Structural plate in the head of a three-jaw gripper. It holds drive, jaw guides and cover in line. Datum: centre of its underside; lobes at 90°, 210° and 330°, u outward, v across.

- Gearbox below: 42 mm round face, sealed by a 38 × 1 mm O-ring; 25 mm pilot, 4 high; M3 threads on a 32 mm circle at 45°, 165°, 285°; 3 mm pin hole at 105°; 8 mm shaft passing up.
- Rail per lobe: 9 wide, 50 long from u = 4.5, centred on v = −2.5, underside at z = 10.5; M3 screws at u = 19.5 and 39.5. Moment up to 7.35 N m. Its carriage fills v = −12.5 to 7.5 from z = 12.5 up, u = 25 to 54 when open, and runs 20.5 mm inward.
- Each jaw's lug (u = 34.5 to 47.5, v = 7.5 to 13.8, z = 17 to 20.5 when open; its two corners at v = 13.8 chamfered 2.2 mm) must stop there and 20.5 mm further in. Worst push: 417 N.
- Body below: M3 screws at u = 42.3, v = ±12; 3 mm dowel holes 48 mm out at 210° and 330°.
- Cover: rests at z = 20, M2.5 screws at u = 32.7, v = ±16.7; inside radius 55.8 at the lobes' tips, flats 39.5 from the axis.

Everything that must line up meets here, so I mill one piece of 6061-T6: pilot and dowel holes in one clamping from below, all rail seats and stops in one from above.

The plate is 11.5 mm thick. The pilot's recess takes 4.5 mm and the rail seats 1 mm, which leaves a 6 mm web over the gearbox.

Each rail groove is 9.5 mm wide for a 9 mm rail. The rail is pushed against one flank, so that flank sets its direction.

Six posts rise to z = 20 for the cover. Each long post has a notch from u = 14 to 47.5. With a 13 mm lug, that gives 20.5 mm of travel. The lug meets about 3.6 × 3 mm of the notch's end, so 417 N makes 39 MPa, which the aluminium bears.

An O-ring groove seals the gearbox's face.

CAD program (build123d, mm):

```python
"""Guide plate. The gearbox hangs under it, the rails lie on it, and its six posts carry the cover. Origin: the middle of the underside."""

import math
from build123d import *

LOBES = (90, 210, 330)
STROKE = 20.5
LEAD = 0.3  # lead-in of bores, spigots and pin holes
POINT = math.tan(math.radians(20))  # height of a carbide drill's point for each mm of radius
PITCH = {2.5: 0.45, 3: 0.5, 4: 0.7, 12: 1.5}
CLEAR = {2.5: 2.9, 3: 3.4, 4: 4.5, 6: 6.6}
TIGHT = -0.02
FACE_CORD, FACE_GROOVE_W, FACE_GROOVE_DEPTH = 1, 1.5, 0.8  # O-rings between flat faces
HEAD_R, HEAD_FLAT, HEAD_CORNER = 57, 42, 8
RECESS_U = 42.3
RECESS_V = 12
DOWEL = 3
DOWEL_U = 48
DOWEL_LOBES = LOBES[1:]
DOWEL_HOLE = 4.5
COVER_WALL = 2.5
TOP_SCREW_U = 32.7
TOP_SCREW_V = 16.7
RAIL_V = -2.5  # off the jaw's centre line, so that the three carriages come closer at the middle
RAIL_W = 9
RAIL_L = 50
RAIL_FROM = 4.5
RAIL_PITCH = 20
LUG_FROM = 34.5
LUG_TO = 47.5
GUIDE_T, GUIDE_H, GUIDE_PLAY = 11.5, 20, 0.1  # the plate, and the posts that carry the cover
RAIL_GROOVE_W, RAIL_GROOVE_DEPTH, RAIL_WELL_D = 9.5, 1, 18
POST_FROM, POST_TO, POST_V, POST_W = 10.5, 51.5, 8, 12
BOSS_L, BOSS_W = 14, 7.4
STOP_FROM, STOP_TO, STOP_V, STOP_DEPTH, STOP_R = LUG_FROM - STROKE, LUG_TO, 14.2, 4, 2.1  # the lug's notch in the long post: its ends are the stops
SHAFT_WAY_D, GEARBOX_RING_BORE, GEARBOX_SEAT_D, GEARBOX_SEAT_DEPTH = 9, 38, 6, 3.3
GUIDE_THREAD, RAIL_THREAD = 7, 5.8
NOSE_D = 25
NOSE_ROOM = 4.5
GEARBOX_CIRCLE = 32
GEARBOX_SCREW_ANGLES = (45, 165, 285)
GEARBOX_PIN_ANGLE = 105


def turned(u, v, angle):
    """A point of a lobe's frame in the product's."""
    c, s = math.cos(math.radians(angle)), math.sin(math.radians(angle))
    return (u * c - v * s, u * s + v * c)


def on_circle(radius, angles):
    return [turned(radius, 0, a) for a in angles]


def in_lobes(u, *vs):
    return [turned(u, v, a) for a in LOBES for v in vs]


BODY_SCREWS = in_lobes(RECESS_U, -RECESS_V, RECESS_V)
TOP_SCREWS = in_lobes(TOP_SCREW_U, -TOP_SCREW_V, TOP_SCREW_V)
DOWELS = on_circle(DOWEL_U, DOWEL_LOBES)
GEARBOX_SCREWS = on_circle(GEARBOX_CIRCLE / 2, GEARBOX_SCREW_ANGLES)
GEARBOX_PINS = on_circle(GEARBOX_CIRCLE / 2, [GEARBOX_PIN_ANGLE])
RAIL_HOLES_U = [RAIL_FROM + RAIL_L / 2 + k * RAIL_PITCH for k in (-0.5, 0.5)]
RAIL_SCREWS = [turned(u, RAIL_V, a) for a in LOBES for u in RAIL_HOLES_U]


def lathe(*points):
    """A solid of revolution about z from its (radius, z) corners."""
    with BuildPart() as solid:
        with BuildSketch(Plane.XZ):
            Polygon(*points, align=None)
        revolve(axis=Axis.Z)
    return solid.part


def tap_drill(size):
    return round(size - PITCH[size], 2)


def drill_depth(size, thread):
    """The full diameter goes two pitches past the thread."""
    return thread + 2 * PITCH[size]


def tapped(size, thread):
    """A blind tapped hole, down from z = 0."""
    r, deep = tap_drill(size) / 2, drill_depth(size, thread)
    return lathe((0, 0), (size / 2, 0), (size / 2, -thread), (r, -thread), (r, -deep), (0, -deep - r * POINT))


def pilot_drill(d):
    return round(d - 0.2, 1)


def reamed(d, depth, blind=True):
    """A pin hole with its lead-in; a blind one is drilled 1 deeper than it is reamed."""
    r = pilot_drill(d) / 2
    end = [(r, -depth), (r, -depth - 1), (0, -depth - 1 - r * POINT)] if blind else [(0, -depth)]
    return lathe((0, 0), (d / 2 + LEAD, 0), (d / 2, -LEAD), (d / 2, -depth), *end)


def stepped(d, seat, seat_depth, depth):
    """A hole with a counterbore."""
    return lathe((0, 0), (seat / 2, 0), (seat / 2, -seat_depth), (d / 2, -seat_depth), (d / 2, -depth), (0, -depth))


def face_groove(bore):
    """The groove of an O-ring between flat faces, down from z = 0."""
    r = bore / 2 + FACE_CORD
    return lathe((r - FACE_GROOVE_W, 0), (r, 0), (r, -FACE_GROOVE_DEPTH), (r - FACE_GROOVE_W, -FACE_GROOVE_DEPTH))


def from_above(points, z):
    return [Location((x, y, z)) for x, y in points]


def from_below(points, z):
    return [Location((x, y, z), (180, 0, 0)) for x, y in points]


def head_outline(inset=0.0):
    """A circle with three flats between the lobes."""
    with BuildSketch() as outline:
        Circle(HEAD_R - inset)
        RegularPolygon(HEAD_FLAT - inset, 3, major_radius=False, rotation=LOBES[0], mode=Mode.INTERSECT)
        fillet([v for v in outline.vertices() if any(abs(turned(v.X, v.Y, 180 - a)[0] - HEAD_FLAT + inset) < 1e-4 for a in LOBES)], HEAD_CORNER - inset)
    return outline.sketch


def posts_outline():
    """A long post on one side of each guide and a short one on the other."""
    with BuildSketch() as outline:
        with PolarLocations(0, 3, LOBES[0]):
            with Locations((POST_FROM, POST_V)):
                Rectangle(POST_TO - POST_FROM, POST_W, align=Align.MIN)
            with Locations((TOP_SCREW_U, -TOP_SCREW_V)):
                SlotOverall(BOSS_L, BOSS_W)
        add(head_outline(COVER_WALL + GUIDE_PLAY), mode=Mode.INTERSECT)
    return outline.sketch


def stop_outline():
    """The lug's notch, open toward the carriage."""
    with BuildSketch() as outline:
        with Locations((STOP_FROM, 0)):
            Rectangle(STOP_TO - STOP_FROM, STOP_V, align=Align.MIN)
        fillet(outline.vertices(), STOP_R)
    return outline.sketch


nose, way = NOSE_D / 2, SHAFT_WAY_D / 2
with BuildPart() as plate:
    extrude(head_outline(COVER_WALL + GUIDE_PLAY), amount=GUIDE_T)
    extrude(Plane.XY.offset(GUIDE_T) * posts_outline(), amount=GUIDE_H - GUIDE_T)
    with BuildSketch(Plane.XY.offset(GUIDE_H)):
        with PolarLocations(0, 3, LOBES[0]):
            add(stop_outline())
    extrude(amount=-STOP_DEPTH, mode=Mode.SUBTRACT)
    with BuildSketch(Plane.XY.offset(GUIDE_T)):  # each rail lies against the flank at v = 2; the grooves meet in a round well
        Circle(RAIL_WELL_D / 2)
        with PolarLocations(0, 3, LOBES[0]):
            with Locations((0, RAIL_V + RAIL_W / 2)):
                Rectangle(HEAD_R, RAIL_GROOVE_W, align=(Align.MIN, Align.MAX))
    extrude(amount=-RAIL_GROOVE_DEPTH, mode=Mode.SUBTRACT)
    add(lathe((0, 0), (nose + LEAD, 0), (nose, LEAD), (nose, NOSE_ROOM), (way, NOSE_ROOM), (way, GUIDE_T), (0, GUIDE_T)), mode=Mode.SUBTRACT)
    with Locations(*from_below([(0, 0)], 0)):
        add(face_groove(GEARBOX_RING_BORE), mode=Mode.SUBTRACT)
    with Locations(*from_above(GEARBOX_SCREWS, GUIDE_T)):
        add(stepped(CLEAR[3], GEARBOX_SEAT_D, GEARBOX_SEAT_DEPTH, GUIDE_T), mode=Mode.SUBTRACT)
    with Locations(*from_above(RAIL_SCREWS, GUIDE_T - RAIL_GROOVE_DEPTH)):
        add(tapped(3, RAIL_THREAD), mode=Mode.SUBTRACT)
    with Locations(*from_above(TOP_SCREWS, GUIDE_H)):
        add(tapped(2.5, GUIDE_THREAD), mode=Mode.SUBTRACT)
    with Locations(*from_below(BODY_SCREWS, 0)):
        add(tapped(3, GUIDE_THREAD), mode=Mode.SUBTRACT)
    with Locations(*from_below(DOWELS + GEARBOX_PINS, 0)):
        add(reamed(DOWEL + TIGHT, DOWEL_HOLE), mode=Mode.SUBTRACT)

result = plate.part
```
